- Closes one end of a pneumatic slide: holds the cylinder's end, feeds it air, carries the end stop and supports the cover.
- Datum: x = 0 on the base's end face, x outward; y = 0 centre line; z = 0 on the bed, which only the base may touch.
- Base: M4 threads at (y, z) = (±39.5, 10) and (±36, 23); 3 mm dowels at (±41, 4), standing out 4 mm.
- Cylinder spigot at (−17.5, 20): 13.94 mm diameter, entering 4 mm, sealed by an O-ring in a 14 mm bore; 0.7 MPa.
- Stop: M10 × 1 body at (0, 23), locked from outside; 600 N.
- Air: M5 fitting from the −y side; an M5 × 6 plug on a 1 mm gasket closes the M5 port in the end.
- Cover: feet at z = 41, middle at z = 44.7; two clamps with M3 screws at x = 5.5, y = ±43.5.
- Passing through: a 4 mm switch at (41.6, 27) and 8 mm wide bed nuts at y = ±32.
- M8 plug: 8.8 mm body at (44, 27.5), 2 mm flange, M3 screw at (35.8, 33.2).
- 500 a year.

Holes enter from four sides, so I mill the block from 6061-T6 flat bar. Its 10 mm thickness is the 5 mm spigot seat plus 5 mm of M5 thread behind it. It also gives the M10 × 1 stop its full thread length.

The side port is drilled at mid-thickness, z = 17. There its 2.5 mm passage runs between the two base screws on the −y side and breaks into the 1 mm space behind the spigot. The seat's mouth has a 30° lead-in for the O-ring.

One dowel hole is round and locates the block. The other is a slot 0.6 mm longer than wide and only stops rotation, so the dowel spacing need not be exact. The underside stands 0.3 mm off the bed.

The notch in the +y side, 9 mm high, lets the switch slide in and then houses the plug, whose flange lies in a 2 mm recess. Two notches below admit the bed nuts. The top has shoulders at z = 41 for the cover's feet and clamps, and a crown at z = 44.7 under its middle.

The part in build123d (millimetres):

```python
"""Right end block."""

import math
from build123d import *

WIDTH = 97
TUBE_Y, TUBE_Z = -17.5, 20  # cylinder axis
ABSORBER_Z = 23
BREAK = 0.3  # broken edges and lead-ins
PITCH = {2: 0.4, 3: 0.5, 4: 0.7, 5: 0.8, 10: 1, 25: 1}
TAP_DRILL = {3: 2.5, 4: 3.3, 5: 4.2, 10: 9}
CLEAR = {3: 3.4, 4: 4.5}
DRILL_ANGLE = 118
TAP_LEAD = 0.2  # chamfer at a thread's mouth
TAP_RUNOUT = 2  # pitches of drilled hole under a thread
REAM_STOCK, REAM_RUNOUT = 0.2, 0.5
BLOCK_T = 10
BLOCK_LIFT = 0.3  # the base alone bears on the user's table
SHOULDER_Z = 41
BLOCK_CROWN_Y, BLOCK_CROWN_FOOT, BLOCK_CROWN_R = 21.5, 25.5, 6  # the crown closes the cover's end and bears its rib's load
NOTCH_Z, NOTCH_H, NOTCH_Y = 23, 9, 44  # way for the switches and their leads
NUT_WAY_Z = 3  # a like notch lets the user's nuts into each T-slot; centre of its round end
BLOCK_SCREWS = [(s * y, z) for y, z in ((39.5, 10), (36, 23)) for s in (-1, 1)]  # M4
BLOCK_CBORE_D = 7.5
BLOCK_CBORE_H = 4.2
DOWELS = [(-41, 4), (41, 4)]
DOWEL_D, DOWEL_L, DOWEL_IN = 3, 10, 6  # ISO 2338, so deep in the base
DOWEL_SLIP = 0.03
DOWEL_ROOM = 0.5
DOWEL_SLOT = 0.6  # the near dowel locates a block; the far one clocks it, in a slot so much longer than wide
SEAT_D, SEAT_H, SEAT_LEAD = 14, 5, 0.6  # spigot's seat
SEAT_MOUTH = SEAT_D + 2 * SEAT_LEAD * math.tan(math.radians(30))
PORT, PORT_DEEP, PORT_Z = 5, 6, 17  # M5 x 0.8 air ports; a fitting's gasket seals on the block's milled face
PASSAGE_D, PASSAGE_L = 2.5, 29  # from the side port to the seat
TSLOT_Y = 32
COVER_Z = 46
COVER_T = 1.6
REBATE_H = 0.3
CLAMP_W = 9
CLAMP_SCREW_Y = 43.5
ABSORBER_D = 10
LEAD_PLUG_Y, LEAD_PLUG_Z = NOTCH_Y, NOTCH_Z + NOTCH_H / 2
EAR_W, EAR_T, EAR_PLAY, EAR_REACH, EAR_ANGLE = 6.8, 2, 0.2, 10, 145
EAR_AT = (LEAD_PLUG_Y + EAR_REACH * math.cos(math.radians(EAR_ANGLE)), LEAD_PLUG_Z + EAR_REACH * math.sin(math.radians(EAR_ANGLE)))


def point(d):
    """Length of a drill's point."""
    return d / 2 / math.tan(math.radians(DRILL_ANGLE / 2))


def drilled_depth(d, deep):
    """Full-diameter depth of the tap drill under a thread."""
    return deep + TAP_RUNOUT * PITCH[d]


def blind_hole(d, deep, pilot, pilot_deep, lead=BREAK):
    """A chamfered hole down from z = 0, finished to d over its drilled pilot."""
    with BuildPart() as hole:
        with BuildSketch(Plane.XZ):
            Polygon((0, 0), (0, -pilot_deep - point(pilot)), (pilot / 2, -pilot_deep), (pilot / 2, -deep), (d / 2, -deep), (d / 2, -lead), (d / 2 + lead, 0), align=None)
        revolve(axis=Axis.Z)
    return hole.part


def tapped(d, deep):
    return blind_hole(d, deep, TAP_DRILL[d], drilled_depth(d, deep), lead=TAP_LEAD)


def reamed(d, deep):
    return blind_hole(d, deep, round(d - REAM_STOCK, 1), deep + REAM_RUNOUT)


def facing(at, normal):
    """A place on a face whose outward normal is given."""
    return Location(Plane(origin=at, z_dir=normal))


def half_section(profile):
    """The sketch of a piece of revolution about z, from its (diameter, z) outline."""
    with BuildSketch(Plane.XZ) as section:
        Polygon(*[(d / 2, z) for d, z in profile], align=None)
    return section.sketch


def turned(profile):
    with BuildPart() as piece:
        revolve(half_section(profile), Axis.Z)
    return piece.part


def mirrored(half):
    """A whole outline from its half at y > 0."""
    return half + [(-y, z) for y, z in reversed(half)]


def block_outline(notches=True):
    crown = COVER_Z - COVER_T + REBATE_H
    with BuildSketch() as outline:
        Polygon(*mirrored([(WIDTH / 2, BLOCK_LIFT), (WIDTH / 2, SHOULDER_Z), (BLOCK_CROWN_FOOT, SHOULDER_Z), (BLOCK_CROWN_Y, crown)]), align=None)
        fillet([v for v in outline.vertices() if abs(abs(v.X) - BLOCK_CROWN_FOOT) < 0.01], BLOCK_CROWN_R)
        if notches:
            with Locations((WIDTH / 2, NOTCH_Z + NOTCH_H / 2), (-WIDTH / 2, NOTCH_Z + NOTCH_H / 2)):
                SlotCenterToCenter(WIDTH - 2 * NOTCH_Y, NOTCH_H, mode=Mode.SUBTRACT)
            with Locations((TSLOT_Y, 0), (-TSLOT_Y, 0)):
                SlotCenterToCenter(2 * NUT_WAY_Z, NOTCH_H, rotation=90, mode=Mode.SUBTRACT)
    return outline.sketch


def ear_outline(play=0):
    """The flange of a lead's plug, from the plug's axis to its screw."""
    with BuildSketch() as outline:
        with Locations(((LEAD_PLUG_Y + EAR_AT[0]) / 2, (LEAD_PLUG_Z + EAR_AT[1]) / 2)):
            SlotCenterToCenter(EAR_REACH, EAR_W + play, rotation=EAR_ANGLE)
    return outline.sketch


s = 1

inner, outer = (-s, 0, 0), (s, 0, 0)
with BuildPart() as block:
    extrude(Plane.YZ * block_outline(), amount=BLOCK_T, dir=outer)
    chamfer(block.faces().sort_by(Axis.X)[-(s > 0)].edges(), BREAK)
    with Locations(*[facing((s * BLOCK_T, y, z), outer) for y, z in BLOCK_SCREWS]):
        CounterBoreHole(CLEAR[4] / 2, BLOCK_CBORE_D / 2, BLOCK_CBORE_H, BLOCK_T)
    with Locations(facing((s * BLOCK_T, 0, ABSORBER_Z), outer), facing((0, 0, ABSORBER_Z), inner)):
        CounterSinkHole(ABSORBER_D / 2, ABSORBER_D / 2 + BREAK, BLOCK_T, 90)
    with Locations(facing((0, TUBE_Y, TUBE_Z), inner)):
        add(turned([(0, 0), (0, -SEAT_H), (SEAT_D, -SEAT_H), (SEAT_D, -SEAT_LEAD), (SEAT_MOUTH, 0)]), mode=Mode.SUBTRACT)
    with Locations(facing((s * BLOCK_T, TUBE_Y, TUBE_Z), outer)):
        CounterSinkHole(PORT / 2, PORT / 2 + TAP_LEAD, BLOCK_T, 90)
    with Locations(*[facing((0, y, z), inner) for y, z in DOWELS]):
        add(reamed(DOWEL_D + DOWEL_SLIP, DOWEL_L - DOWEL_IN + DOWEL_ROOM), mode=Mode.SUBTRACT)
    with BuildSketch(Plane.YZ):
        with Locations(DOWELS[-1]):
            SlotCenterToCenter(DOWEL_SLOT, DOWEL_D + DOWEL_SLIP)
    extrude(amount=s * (DOWEL_L - DOWEL_IN + DOWEL_ROOM), mode=Mode.SUBTRACT)
    with Locations(*[(s * (BLOCK_T - CLAMP_W / 2), j * CLAMP_SCREW_Y, SHOULDER_Z) for j in (-1, 1)]):
        CounterSinkHole(3 / 2, 3 / 2 + TAP_LEAD, SHOULDER_Z - NOTCH_Z - NOTCH_H + 1, 90)
    extrude(Plane.YZ.offset(s * BLOCK_T) * ear_outline(EAR_PLAY), amount=EAR_T, dir=inner, mode=Mode.SUBTRACT)
    with Locations(facing((s * (BLOCK_T - EAR_T), *EAR_AT), outer)):
        CounterSinkHole(3 / 2, 3 / 2 + TAP_LEAD, BLOCK_T - EAR_T, 90)
    if s > 0:
        with Locations(facing((BLOCK_T / 2, -WIDTH / 2, PORT_Z), (0, -1, 0))):
            add(tapped(PORT, PORT_DEEP), mode=Mode.SUBTRACT)
            add(turned([(0, 0), (0, -PASSAGE_L - point(PASSAGE_D)), (PASSAGE_D, -PASSAGE_L), (PASSAGE_D, 0)]), mode=Mode.SUBTRACT)

result = block.part
```
